- One of two bearings in each loaded pivot of a hand-measuring linkage, at the finger roots, finger middles and thumb.
- Housing: an aluminium cheek 1.8 mm thick with a 5.00 mm reamed hole. The outer face is a ring 7.2 mm across. The two cheeks' outer faces are 7.2 mm apart, with a 3.6 mm slot between them.
- Shaft: a ground stainless pin, 3.00 mm, which turns by hand through part of a turn.
- A link 3.00 to 3.04 mm thick, fast on the pin, turns in the slot. It must not rub on the anodised cheeks.
- The pin's head turns 0.65 mm outside the outer face. It carries a sensor magnet, so end play must stay under 0.3 mm.
- Load: up to 575 N radially in a knock.
- No seals and no regular oiling; sweat is possible.
- 6,400 a year.

In a knock, 575 N falls on a bore 3 mm across and 2.5 long, which is 77 MPa. Acetal yields below that, so the bush is phosphor bronze, which also stands up to sweat. At 6,400 a year it is a simple turned part, made from bar.

The barrel is 1.9 mm long in a 1.8 mm cheek, so it stands 0.1 mm into the slot and the link rubs on bronze, not on the anodising. The flange is 0.6 mm thick and 6.2 across, inside the 7.2 mm ring. It stops the bush at depth and leaves 0.05 mm under the pin's head. With at most 0.2 mm between link and bush on the other side, the end play comes to 0.25 mm or less.

The barrel is 5.02 mm across, for a press fit, with a 0.3 mm chamfer to start it. The bore is made at 3.07 mm because pressing closes it slightly.

CAD program (build123d, mm):

```python
"""Root bush."""

from build123d import *

PIN_PRESS = 0.02
LEAD_IN = 0.3
BUSH_L = 1.9
FLANGE_T = 0.6
ROOT_PIN_D, ROOT_SEAT, ROOT_FLANGE, BRONZE_PLAY = 3, 5, 6.2, 0.07  # the pivots in the palm and the middle ones run in bronze, and bear a knock of 30 N on a fingertip
LOW, HIGH = (Align.CENTER, Align.CENTER, Align.MIN), (Align.CENTER, Align.CENTER, Align.MAX)


def make_flanged(d, length, flange, hole):
    with BuildPart() as part:
        Cylinder(d / 2, length, align=HIGH)
        Cylinder(flange / 2, FLANGE_T, align=LOW)
        Hole(hole / 2)
    return part.part


def make_bronze_bush(seat, length, flange, pin):
    with BuildPart() as part:
        add(make_flanged(seat + PIN_PRESS, length, flange, pin + BRONZE_PLAY))
        chamfer(part.faces().sort_by(Axis.Z)[0].outer_wire().edges(), LEAD_IN)
    return part.part


ROOT_BUSH = (ROOT_SEAT, BUSH_L, ROOT_FLANGE, ROOT_PIN_D)

result = make_bronze_bush(*ROOT_BUSH)
```
